Under a wafer dryer's bowl, a steel drain tube moves up to 2 mm with the sprung head, while the hose below stands still. Design the vessel that catches the flow between them.

It stands in a polypropylene tub. Heights are from the top of the tub's 6 mm floor, and everything is centred on a 32 mm hole in that floor. The tube, 31.75 across, ends at height 26. A flat lid closes the vessel at height 52; its grommet reaches 24 from the axis inside, and a small M5 return port sits 33.6 from the axis. The tub's side wall is 50 from the axis.

The hose, 31.8 inside and 41.3 outside, starts 14 below the datum and is held by a clip.

Up to 8 L/min of deionised water must pass without reaching the tube's end, and warm nitrogen at other times. Water that leaks into the tub must not escape round the vessel. Build rate: 200 a year.

Cup and hose spigot share one axis, so the box is turned in one piece from polypropylene rod. The tub is polypropylene as well, and a hot-air weld all round the spigot, on the underside of the tub's floor, keeps leaked water in the tub. It is made before the hose goes on, which leaves 14 - 6 = 8 mm for the bead. The foot can't be welded all round: beside the tub's wall the gap is 5 mm wide and 52 mm deep, too narrow for the nozzle.

The cup is 90 mm outside and 80 mm inside. That takes in the return port at 33.6 mm and leaves 5 mm to the tub's wall. It is 52 mm high, to the lid.

The spigot is 31.8 mm across to fit the hose, and passes the 32 mm hole. It is 55 mm long, so 41 mm lie inside the hose for the clip, and its tip is tapered to start the hose.

Its bore is 25 mm. At 8 L/min the water needs 133 cm³/s / (0.6 x 4.9 cm²) = 0.45 m/s, and so a depth of 0.45² / 19.6 = 10 mm. The tube ends 21 mm above the bore's mouth and stays clear. The floor slopes 5 mm toward the bore and leaves no puddle.

CAD program (build123d, mm):

```python
"""Drain box. Its spigot takes the 1 1/4 inch hose"""

from build123d import *

HOSE_ID = 31.8
DRAIN_BOX_D = 90
DRAIN_BOX_H = 52
SPIGOT_L = 55
SPIGOT_BORE = 25


def outline(points, plane=Plane.XY):
    """A sketch through the points; a third number rounds that corner."""
    with BuildSketch(plane, mode=Mode.PRIVATE) as sketch:
        with BuildLine():
            Polyline(*[p[:2] for p in points], close=True)
        make_face()
        for p in points:
            if len(p) == 3:
                fillet(sketch.vertices().sort_by_distance((p[0], p[1], 0))[0], p[2])
    return sketch.sketch


def half_section(points):
    """The section (radius, z) of a turned piece."""
    return outline(points, Plane.XZ)


r, spigot, bore = DRAIN_BOX_D / 2, HOSE_ID / 2, SPIGOT_BORE / 2
section = [(bore, -SPIGOT_L), (spigot - 1, -SPIGOT_L), (spigot, 4 - SPIGOT_L), (spigot, 0), (r, 0), (r, DRAIN_BOX_H), (r - 5, DRAIN_BOX_H), (r - 5, 10), (bore, 5)]
with BuildPart() as box:
    revolve(half_section(section), Axis.Z)

result = box.part
```
